One end of a long aluminium beam needs a foot that also stops a sliding carriage. The beam belongs to a classroom rangefinder, and 10,000 feet are needed a year.

Datum: the beam's end, on its centre line, at floor level; x runs inward, z up.
- The beam is 24 mm wide, with its underside at z 11. It has 4.2 mm holes at x 4, 12, 20 and so on, at y ±8. M4 screws come from above, with nuts 3.2 high below that a spanner must reach.
- Under the carriage are lock nuts, 7 mm across flats, at y ±16, from z 3 to 8. They must strike the foot at x 35 or less.
- The foot may stand out up to 5 mm past the beam's end.
- A pupil may lean on the beam right above the foot with 100 N.

The foot is a shallow box, open below: 28 mm long, 36 wide and 11 high, in 1.5 mm 5052-H32. It runs from x -2 to 26. The open underside lets a socket spanner reach the nuts at x 12, where the nearest wall is 8.5 mm from a nut's middle. At x 4 and 20 the end wall is only 4.5 mm away, and a usual 7 mm socket is 10 mm or more across. The rangefinder as drawn has its screws at x 4, so they must move to x 12, where foot and beam already have holes.

Width follows from the stop. The lock nuts lie between y 12 and 20, so a foot as narrow as the beam would let them pass. At 36 mm the end wall reaches y 18 and catches both.

Two rows of three holes in the top match the beam's at x 4, 12 and 20. The outer holes run out as slots round the bends and down the end walls. The side walls have three holes each. Even if one slotted end wall takes the full 100 N, it has about 21.6 x 1.5 = 32 mm² at the bend, so the direct stress is 3 MPa. The beam bears on the flat top, 2.25 mm in from the wall's middle, and that bending adds 100 x 2.25 / (21.6 x 1.5² / 6) = 28 MPa. The sum, 31 MPa, is far below the yield of 5052-H32, about 190 MPa.

The blank is pierced and notched, its sides wiped down in the die and its ends folded after. The inside radius is 1.5, and 0.2 mm gaps at the corners keep the walls from colliding as they fold.

The part in CadQuery (millimetres):

```python
"""End foot. A folded box, open below; its top face lies on z = FOOT_H. Here x = 0 is the foot's middle, 12 mm inward from the beam's end."""

import cadquery as cq

PITCH = 8
HOLE = 4.2  # clears M4
FOOT_L, FOOT_W, FOOT_H, FOOT_T = 28, 36, 11, 1.5
FOOT_GAP, FOOT_RELIEF = 0.2, 0.5
FOOT_HOLE_Z, FOOT_HOLE, FOOT_MID_HOLE = 4, 3.5, 4.6
SIDES = (-1, 1)
ON_FLOOR = (True, True, False)


def strip(length, width):
    """A strip along x, folded down at both ends."""
    outer = cq.Workplane("XY").box(length, width, FOOT_H, centered=ON_FLOOR).edges("|Y and >Z").fillet(2 * FOOT_T)
    inner = (
        cq.Workplane("XY")
        .box(length - 2 * FOOT_T, width, FOOT_H - FOOT_T, centered=ON_FLOOR)
        .edges("|Y and >Z")
        .fillet(FOOT_T)
    )
    return outer.cut(inner)


zone = 2 * FOOT_T
wall_top = FOOT_H - zone
wall_h = wall_top - FOOT_RELIEF

part = strip(FOOT_L, FOOT_W - 2 * zone).union(
    strip(FOOT_W, FOOT_L - 2 * zone).rotate((0, 0, 0), (0, 0, 1), 90)
)

# Below the relief the walls widen to meet at the corners
ends = (
    cq.Workplane("XY")
    .pushPoints([(s * (FOOT_L - FOOT_T) / 2, 0) for s in SIDES])
    .rect(FOOT_T, FOOT_W)
    .extrude(wall_h)
)
flanks = (
    cq.Workplane("XY")
    .pushPoints([(0, s * (FOOT_W - FOOT_T) / 2) for s in SIDES])
    .rect(FOOT_L - 2 * (FOOT_T + FOOT_GAP), FOOT_T)
    .extrude(wall_h)
)
part = part.union(ends).union(flanks)

side_holes = (
    cq.Workplane("XZ", origin=(0, 0, FOOT_HOLE_Z))
    .circle(FOOT_MID_HOLE / 2)
    .pushPoints([(-PITCH, 0), (PITCH, 0)])
    .circle(FOOT_HOLE / 2)
    .extrude(FOOT_W, both=True)
)
part = part.cut(side_holes)

# Slots run from the screw holes round the bend and down each end
for sx in SIDES:
    slots = (
        cq.Workplane("YZ", origin=(sx * PITCH, 0, FOOT_HOLE_Z + FOOT_H / 2))
        .pushPoints([(-PITCH, 0), (PITCH, 0)])
        .slot2D(FOOT_H + HOLE, HOLE, 90)
        .extrude(sx * FOOT_L)
    )
    part = part.cut(slots)

screw_holes = (
    cq.Workplane("XY", origin=(0, 0, FOOT_H - FOOT_T))
    .rarray(PITCH, 2 * PITCH, 3, 2)
    .circle(HOLE / 2)
    .extrude(FOOT_T)
)
result = part.cut(screw_holes)
```
